- Job: a projection on a steered fork that meets a fixed stop at 93° to either side.
- Datum: the steering axis, and the fork's flat top.
- Fork: steel, 70 mm wide, so its edge is 35 mm from the axis. A 48 mm round kingpin stands in its middle.
- Above: a fixed bearing housing of 37.5 mm radius begins 11 mm over the fork.
- Stops: 8 mm plates, 57 to 65 mm out to each side, with their struck edge 9.4 mm ahead of the axis and their foot 2 mm above the fork.
- Beyond them, fixed beams stand 72 mm out.
- Load: 208 N m about the axis if a driver forces the handwheel; first contact is 65 mm out.
- Wet and dirty; one per machine, 150 a year.

At 65 mm the stop pushes back with 208/0.065 = 3.2 kN. The finger must cover the stop fully and still pass the beams, so it reaches 68 mm and clears them by about 4 mm.

It is 8 mm plate, S235. That leaves 3 mm under the bearing housing and overlaps the stop by 6 mm in height.

The tip is 12 mm wide, because its two sides set the lock angle left and right. Bending is worst where the tip meets the wide root, about 12 mm from the contact. The tip is 12.3 mm wide there, so it comes to 3200 × 12 / (8 × 12.3²/6), or roughly 190 MPa. That is under the yield of 235, and it happens only when the wheel is forced. A 6 mm radius eases the corner. The root widens to 52 mm, which gives a long weld on the fork beside the kingpin. One laser cut makes the shape, and paint goes on with the fork.

CAD program (CadQuery, mm):

```python
"""Lock finger."""

import cadquery as cq

FORK_THICK = 8
FINGER_REACH = 68
FINGER_HALF = 6

half = [(24.2, 26), (35, 26), (52, FINGER_HALF), (FINGER_REACH, FINGER_HALF)]

result = (
    cq.Workplane("XY")
    .polyline(half + [(x, -y) for x, y in reversed(half)])
    .close()
    .extrude(FORK_THICK)
    .edges("|Z")
    .filter(lambda e: abs(e.Center().x - 35) < 0.01)
    .fillet(4)
    .edges("|Z")
    .filter(lambda e: abs(e.Center().x - 52) < 0.01)
    .fillet(6)
    .edges("|Z")
    .filter(lambda e: abs(e.Center().x - FINGER_REACH) < 0.01)
    .fillet(2)
)
```
